A model helicopter's tail hangs on one straight member, held in two clamps of 22 mm bore and 11 mm length. Distances run aft from the front clamp's middle: the second clamp is at 66 mm, a bearing block ends at -29.5 mm, the tail case's collar (22.1 mm bore) spans 659 to 683 mm with an M2.5 locating screw from above at 665 mm, and the tail rotor pushes sideways at 710 mm with up to 15 N. A drive belt runs inside, its corners 9 mm from the axis, and is tensioned by sliding the member aft; 300 a year, as light as possible.

The belt wants a hollow member and the clamps want 22 mm outside, so this is drawn 6061 tube, sawn to length. With a 0.5 mm wall the bore is 21 mm, and the belt has 1.5 mm of air. The tube weighs 64 g; a 1 mm wall would add about 60 g far behind the mast.

The side push bends it most at the rear clamp's edge: 15 N x 638 mm = 9.6 N m on 177 mm³, about 54 MPa. Strength is ample. Stiffness is the price: the tail moves about 10 mm at full push if nothing else braces it.

It is 700 mm long, from 17 mm ahead of the front clamp's middle to the collar's rear face. One 2.6 mm hole, 18 mm from the rear end, takes the screw that sets the tail upright.

CAD program (build123d, mm):

```python
"""Tail boom, along Z from its front end, which lies 17 mm ahead of the front clamp's middle; +Z is aft and +X is up.

BOOM_FROM, BOOM_TO and LOCK_X count from the rotor mast's axis, 97 mm ahead of that clamp's middle.
"""

from build123d import *

BOOM_D = 22
BOOM_WALL = 0.5
BOOM_FROM = 80
BOOM_TO = 780
X = Vector(1, 0, 0)
LOCK_X = 762
SUB = Mode.SUBTRACT


def half_section(points):
    """A closed half section (r, z), to revolve about Z."""
    with BuildSketch(Plane.XZ) as sketch:
        with BuildLine():
            Polyline(*points, close=True)
        make_face()
    return sketch.sketch


def ring_section(bore, outside, start, end, lead=0.0):
    """The half section of a rod or ring, with a lead-in at both ends: of the bore if it has one, else outside."""
    r, big = bore / 2, outside / 2
    if not lead:
        return half_section([(r, start), (big, start), (big, end), (r, end)])
    if bore:
        return half_section([(r + lead, start), (big, start), (big, end), (r + lead, end), (r, end - lead), (r, start + lead)])
    return half_section([(0, start), (big - lead, start), (big, start + lead), (big, end - lead), (big - lead, end), (0, end)])


def hole(d, at, way, depth, lead=0.0, far_lead=0.0):
    """A plain hole from the point at along way, with chamfers at its mouths."""
    r = d / 2
    mouth = [(r + lead, 0), (r, lead)] if lead else [(r, 0)]
    end = [(r, depth - far_lead), (r + far_lead, depth)] if far_lead else [(r, depth)]
    place = Plane(at, z_dir=way)
    revolve(place * half_section([(0, 0), *mouth, *end, (0, depth)]), Axis(at, way), mode=SUB)


with BuildPart() as boom:
    revolve(ring_section(BOOM_D - 2 * BOOM_WALL, BOOM_D, 0, BOOM_TO - BOOM_FROM), Axis.Z)
    hole(2.6, (BOOM_D / 2, 0, LOCK_X - BOOM_FROM), -X, 3)

result = boom.part
```
